When someone lifts a positioner by its platform, up to 25 N may pull one ball out of its seat. The thin forked spring over the ball cannot hold that, so this part must, and it also clamps the spring.

- Datum: the ball's axis, at the top of the spring where it lies flat; in mm.
- Spring: 9 wide, from x −3 to 13, with two tines either side of a 4.2 slot. It bears on the ball at x 0, where it is raised by 0.36 in use.
- It must be clamped from x 8 outward and be free to bend before that.
- Two M1.6 screws at x 10.8, y ±2.5.
- The tines may rise by a further 0.1 to 0.3, no more.
- A post of 2.4 diameter rises from the ball, whose centre is 1.3 below the datum. It leans up to 20° any way.
- Height: 2 at most. Fitted from the +x side; 120 a year.

One piece can do both jobs if it is thick at the root and relieved over the tines. From x 8 outward the pad is 1.5 mm thick and clamps the spring. Before that its underside is cut back by 0.6. The tines stand 0.36 up in use, so they meet it after another 0.2 mm.

Its slot is 5.4 wide, open towards −x, and ends at x 3. Each arm still covers 1.8 mm of its tine. At the pad's top, 2.8 mm above the ball's centre, the leaning post reaches 2.3 mm, and the slot leaves 2.7 sideways and 3 towards its end.

With 25 N at the ball, the thinned root carries 25 × 8 = 200 N·mm. At 9 × 0.9 mm that is 165 MPa, which suits phosphor bronze. I mill relief, slot and outline from sheet in one set-up.

The part in CadQuery (millimetres):

```python
"""Spring pad."""

import cadquery as cq

CLEARANCE = {1.6: 1.8, 2: 2.4, 3: 3.4, 6: 6.6}
STEP_X = (-19, -2.5)
BALL_X = -15.5
FORK_X = (-3, STEP_X[1] - BALL_X)
FORK_W = 9
FORK_R = 0.8
FORK_HOLES = [(10.8, -2.5), (10.8, 2.5)]
KEEPER_X, KEEPER_T = (-0.5, FORK_X[1]), 1.5
KEEPER_ROOT_X, KEEPER_RELIEF, KEEPER_SLOT_W, KEEPER_SLOT_X = 8, 0.6, 5.4, 3  # the slot clears the post when it leans by 20 degrees any way

relief = (
    cq.Workplane("XY", origin=(KEEPER_X[0], 0, 0))
    .box(KEEPER_ROOT_X - KEEPER_X[0], 2 * FORK_W, KEEPER_RELIEF, centered=(False, True, False))
)

pad = (
    cq.Workplane("XY", origin=(KEEPER_X[0], 0, 0))
    .box(KEEPER_X[1] - KEEPER_X[0], FORK_W, KEEPER_T, centered=(False, True, False))
    .edges("|Z")
    .fillet(FORK_R)
    .faces(">Z")
    .workplane(origin=(KEEPER_X[0], 0, 0))
    .slot2D(2 * (KEEPER_SLOT_X - KEEPER_X[0]), KEEPER_SLOT_W)
    .cutThruAll()
    .faces(">Z")
    .workplane(origin=(0, 0, 0))
    .pushPoints(FORK_HOLES)
    .hole(CLEARANCE[1.6])
    .cut(relief)
)

result = pad
```
